A 27 g toy helicopter hovers on two rotors of two blades, and this blade belongs to the lower one, which turns anticlockwise seen from above in the upper rotor's wash, at 3,100 rpm in hover and 3,750 rpm at most. It swings freely on a 3 mm upright boss, 12.7 mm from the mast, between fork arms 2 mm apart and 5.6 mm wide, and may reach 69 mm outward from that boss. It should lift up to 0.1 N, take about 1.15 mN m in hover (with its half of the rotor's stabilizer bar), and survive striking fingers and walls; 600,000 are made a year.

Fingers and walls decide the material: polypropylene bends and recovers where a stiffer plastic would crack. The blade is one moulding, a cambered sheet 0.76 mm thick and 60.8 mm long from its pivot.

The inner part moves more slowly through the air, so it is wider and steeper. The chord falls from 16.5 mm, at 12.7 mm from the pivot, to 10 mm at the tip, and its pitch from about 19° to 12°. Whether that takes the wanted torque in the upper rotor's wash is to be tested. The tip hangs about 2.6 mm below the root.

The root is a disc 6.2 mm across and 1.9 mm thick with a 3.16 mm hole, so it swings freely in the fork. The blade weighs about 0.54 g, centred 42 mm from the mast, and pulls with 0.00054 × 0.042 × 393² = 3.5 N at top speed. The 2 × 1.9 mm neck behind the disc carries that at about 1 MPa in plain tension. But the pull acts about 2 mm below the neck's middle and the lift about 40 mm out, and both bend the blade upward: at most 3.5 × 2 + 0.1 × 40 = 11 N mm, which on 2 × 1.9² / 6 = 1.2 mm³ makes 9 MPa. Together that is about 10 MPa, a third of polypropylene's yield strength of some 30 MPa, so the neck holds.

The model, in CadQuery:

```python
"""Lower rotor blade."""

import math
import cadquery as cq

LOWER, UPPER = 1, -1  # sense of rotation, seen from above
PIVOT_D = 3
BLADE_L, BLADE_T = 60.8, 0.76
ROOT_D, ROOT_T = 6.2, 1.9
BLADE_PLAN = [(2, 1.7), (3.4, 1.7), (4.8, 4.6), (BLADE_L, 3.6), (BLADE_L, -6.4), (12.7, -12), (3.6, -1.7), (2, -1.7)]  # chords
BLADE_SECTIONS = {hand: [(-12, 0, 0, 0), (3.2, 0, 0, 0), (5.5, 0.55, 14, 0.011), (BLADE_L + 10, -droop, 8, 0.011)]  # x, height, pitch at y = 0, camber
                  for hand, droop in ((LOWER, 3.2), (UPPER, 1.7))}
PITCH_TRIM = {LOWER: 1, UPPER: 0}  # evens the two torques, since the lower rotor works in the upper one's wash


def blade_sheet(hand, under, over):
    """The twisted, cambered sheet that a blade is cut from, between two heights about its middle surface."""
    sections = []
    for x, height, pitch, camber in BLADE_SECTIONS[hand]:
        slope = math.tan(math.radians(pitch + PITCH_TRIM[hand])) if pitch else 0
        line = [(hand * y, height + y * slope - camber * y * y) for y in (-22, -4, 14)]
        bottom = [(y, z + under) for y, z in line]
        top = [(y, z + over) for y, z in reversed(line)]
        section = (
            cq.Workplane("YZ", origin=(x, 0, 0))
            .spline(bottom)
            .lineTo(*top[0])
            .spline(top[1:], includeCurrent=True)
            .close()
        )
        sections.append(section.val())
    return cq.Workplane(obj=cq.Solid.makeLoft(sections, True))


hand = LOWER

blade = (
    cq.Workplane("XY", origin=(0, 0, -12))
    .polyline([(x, hand * y) for x, y in BLADE_PLAN])
    .close()
    .extrude(24)
)
blade = blade.edges("|Z and >X").fillet(2.5)
blade = blade.edges("|Z").edges(cq.selectors.BoxSelector((4, -20, -1), (13, 20, 1))).fillet(1.5)
blade = blade.intersect(blade_sheet(hand, -BLADE_T / 2, BLADE_T / 2))
blade = blade.union(cq.Workplane("XY").cylinder(ROOT_T, ROOT_D / 2))

# the neck
neck = (
    cq.Workplane("XZ", origin=(0, 1, 0))
    .polyline([(2, -ROOT_T / 2), (3.3, -ROOT_T / 2), (7.5, 0.25), (7.5, 0.55), (5.5, ROOT_T / 2 + 0.25), (3.3, ROOT_T / 2), (2, ROOT_T / 2)])
    .close()
    .extrude(2)
)
blade = blade.union(neck)
blade = blade.cut(cq.Workplane("XY").cylinder(2 * ROOT_T, PIVOT_D / 2 + 0.08))

result = blade
```
